On this index table, a ring carrying the dial's bearing lies on top of the housing and swings about a dowel 102 mm to the left of the dial's axis. We need the adjusting pin opposite, 102 mm to the right. Turning it must move the dial's axis 0.2 mm either way, front to back, to set the dial against its cam. The ring's screws are then tightened.

The housing has an 8 mm hole, 10 mm deep, below the joint face. The ring is 14 mm thick there, with a slot 6 mm wide and 8 mm long that points at the dial's axis. Above the slot a 7 mm hole, 19.3 mm deep, is the only access from above. The pin must not be able to come out while the ring is on. The cam pushes back with an estimated 560 N at the dial's axis. 400 a year.

The dial's axis lies halfway between dowel and pin, so it moves half as far as the pin does. A 0.4 mm throw therefore gives the 0.2 mm asked for. Near the middle of the travel, 10° of turn moves the axis 0.4 × sin 10° / 2 = 0.035 mm, which is fine enough to set by a dial gauge.

The foot is 7.99 mm in diameter and turns in the housing's hole. The crank is 5.99 mm and fills the slot's width, while the slot's length takes up its sideways movement. Since the foot is wider than the slot, the ring holds the pin captive. The crank ends level with the slot's top and has a screwdriver slot, 1.5 mm wide and 2 mm deep, reached down the 7 mm hole.

Half the cam's push, 280 N, acts mid-slot, 7.3 mm above the foot: 280 × 7.3 / 21.1 = 97 MPa in bending. 42CrMo4 bar bears this easily as sold, at 30 HRC, so the pin is turned, slotted and blackened without heat treatment. Jaws bored off centre give the throw.

The model, in CadQuery:

```python
"""Eccentric. Brings the dial to the centres that the cam is cut for. Its foot turns in the housing, captive under the ring, and its crank lies in the ring's slot; z = 0 is the housing's top."""

import cadquery as cq

MOUTH = 0.3
EDGE = 0.5
RING_GRIP = 14
RING_DOWEL = (6, 24)
RING_DOWEL_IN = 10
ECCENTRIC_SEAT, ECCENTRIC_PLAY, ECCENTRIC_THROW, DRIVER_SLOT = 8, 0.01, 0.4, (1.5, 2)  # it swings the ring about the dowel to the working centres, 0.2 either way at the axis

foot, crank, low = (ECCENTRIC_SEAT - ECCENTRIC_PLAY) / 2, (RING_DOWEL[0] - ECCENTRIC_PLAY) / 2, -RING_DOWEL_IN

eccentric = (
    cq.Workplane("XY", origin=(0, 0, low))
    .circle(foot)
    .extrude(-MOUTH - low)
    .faces("<Z")
    .chamfer(EDGE)
)
pin = (
    cq.Workplane("XY", origin=(ECCENTRIC_THROW, 0, -MOUTH))
    .circle(crank)
    .extrude(RING_GRIP + MOUTH)
    .faces(">Z")
    .chamfer(EDGE)
)
slot = (
    cq.Workplane("XY", origin=(ECCENTRIC_THROW, 0, RING_GRIP))
    .rect(ECCENTRIC_SEAT, DRIVER_SLOT[0])
    .extrude(-DRIVER_SLOT[1])
)

result = eccentric.union(pin).cut(slot)
```
